We need the shelf that carries the mist chamber of a disinfection robot, 200 a year. Datum: the robot's axis, y forward, z = 0 at the shelf's underside.

- Four 19.05 mm square posts stand at x = ±125, y = 128 and -148. Each has a hole for an M6 screw from outside at z = 14.
- The chamber stands on the shelf, held by M5 rods on a 184 mm square. With liquid and fittings it weighs about 6 kg; allow 120 N for bumps.
- A 20 mm pipe passes at (0, -72) and a 32 mm pipe at (0, -165).
- A pump's foot sits against the left side, with M4 screws at y = -5 and -55, z = 14.
- The free end of a 12 mm drain hose must be parked at (-62, -202) and come out by hand.

The tank's top is 6.6 mm below. Once the posts are up, nobody can hold a nut inside.

The shelf must tie four posts together, carry 120 N and take screws from one side only. I make it a channel of 1.9 mm galvanised steel, laser cut and bent, which needs no tool of its own.

The flanges point up, because only 6.6 mm is free below. They are 24 mm high and bear on the posts, with 0.1 mm of play a side. Even if the two flanges alone carried the load over 276 mm, the stress would be 120 × 276 / 4 / 365 = 23 MPa.

All threads are clinch nuts: M6 and M4 in the flanges, M5 in the web. The 20 mm pipe gets a 24 mm hole. The 32 mm pipe straddles the rear edge, so it gets a round bite with 3 mm of clearance.

The hose fork is cut from the same sheet, as a tongue on the rear edge. Its 11.8 mm hole grips the hose, and the 9 mm mouth lets it snap in and out.

The part in FreeCAD (millimetres):

```python
"""Upper shelf."""

import FreeCAD as App
import Part
from FreeCAD import Vector

SIDES = (1, -1)
CLINCH_HOLE = {3: 4.2, 4: 5.4, 5: 6.4, 6: 8.7}
FILLER_Y = -165
POST, POST_X, POST_Y = 19.05, 125, (128, -148)
SHELF_T, SHELF_FLANGE, SHELF_SCREW, SHELF_REAR, SHELF_FRONT = 1.9, 24, 14, -158, 158
SHELF_PLAY = 0.1  # a side; the posts spring in by this
SHELF_HALF = POST_X - POST / 2 - SHELF_PLAY
DRAIN_END = (-62, -202, 532)
HOSE_FORK = (24, 9)
HOSE_D = 12
FILL_D = 32
TIE_PITCH = 184
OVERFLOW = (0, -72)
OVERFLOW_D = 20
PUMP = (-138, -30, 560)
PUMP_SCREWS = 50


def grid(pitch, middle=(0, 0)):
    return [(middle[0] + i * pitch[0] / 2, middle[1] + j * pitch[1] / 2) for i in SIDES for j in SIDES]


def shelf(holes, flange_holes=()):
    """A channel between the posts; its flanges point up."""
    length = SHELF_FRONT - SHELF_REAR
    channel = Part.makeBox(2 * SHELF_HALF, length, SHELF_FLANGE, Vector(-SHELF_HALF, SHELF_REAR, 0))
    channel = channel.cut(Part.makeBox(2 * (SHELF_HALF - SHELF_T), length + 2, SHELF_FLANGE,
                                       Vector(-SHELF_HALF + SHELF_T, SHELF_REAR - 1, SHELF_T)))

    # The inside radius of the bends is one thickness.
    for z, radius in ((SHELF_T, SHELF_T), (0, 2 * SHELF_T)):
        bends = [e for e in channel.Edges
                 if abs(e.Length - length) < 1e-3 and abs(e.CenterOfMass.z - z) < 1e-3]
        channel = channel.makeFillet(radius, bends)

    corners = [e for e in channel.Edges
               if abs(e.Length - SHELF_T) < 1e-3 and abs(e.CenterOfMass.z - SHELF_FLANGE) < 1e-3]
    channel = channel.makeFillet(4, corners)

    screws = [(side, y, CLINCH_HOLE[6]) for side in SIDES for y in POST_Y]
    cutters = [Part.makeCylinder(d / 2, SHELF_T + 2, Vector(x, y, -1))
               for d, places in holes.items() for x, y in places]
    cutters += [Part.makeCylinder(d / 2, SHELF_T + 2, Vector(side * (SHELF_HALF + 1), y, SHELF_SCREW), Vector(-side, 0, 0))
                for side, y, d in [*screws, *flange_holes]]
    for cutter in cutters:
        channel = channel.cut(cutter)
    return channel


TIES = grid((TIE_PITCH, TIE_PITCH))
PUMP_SCREW_Y = [PUMP[1] + end * PUMP_SCREWS / 2 for end in SIDES]


def make_upper_shelf():
    """A fork on its rear edge holds the end of the drain hose, above the liquid."""
    (x, y, _), (width, mouth) = DRAIN_END, HOSE_FORK
    channel = shelf({CLINCH_HOLE[5]: TIES, OVERFLOW_D + 4: [OVERFLOW], FILL_D + 6: [(0, FILLER_Y)]},
                    [(-1, along, CLINCH_HOLE[4]) for along in PUMP_SCREW_Y])

    tip = y - 7
    fork = Part.makeBox(width, SHELF_REAR - tip, SHELF_T, Vector(x - width / 2, tip, 0))
    hose = Part.makeCylinder(HOSE_D / 2 - 0.1, SHELF_T + 2, Vector(x, y, -1))
    hose.rotate(Vector(x, y, 0), Vector(0, 0, 1), -90)  # its seam lies in the mouth
    fork = fork.cut(hose)
    fork = fork.cut(Part.makeBox(mouth, HOSE_D, SHELF_T + 2, Vector(x - mouth / 2, y - HOSE_D, -1)))
    tips = [e for e in fork.Edges
            if abs(e.CenterOfMass.y - tip) < 1e-3 and abs(e.CenterOfMass.z - SHELF_T / 2) < 1e-3]
    fork = fork.makeFillet(2, tips)

    return channel.fuse(fork).removeSplitter()


result = make_upper_shelf()
Part.show(result)
```
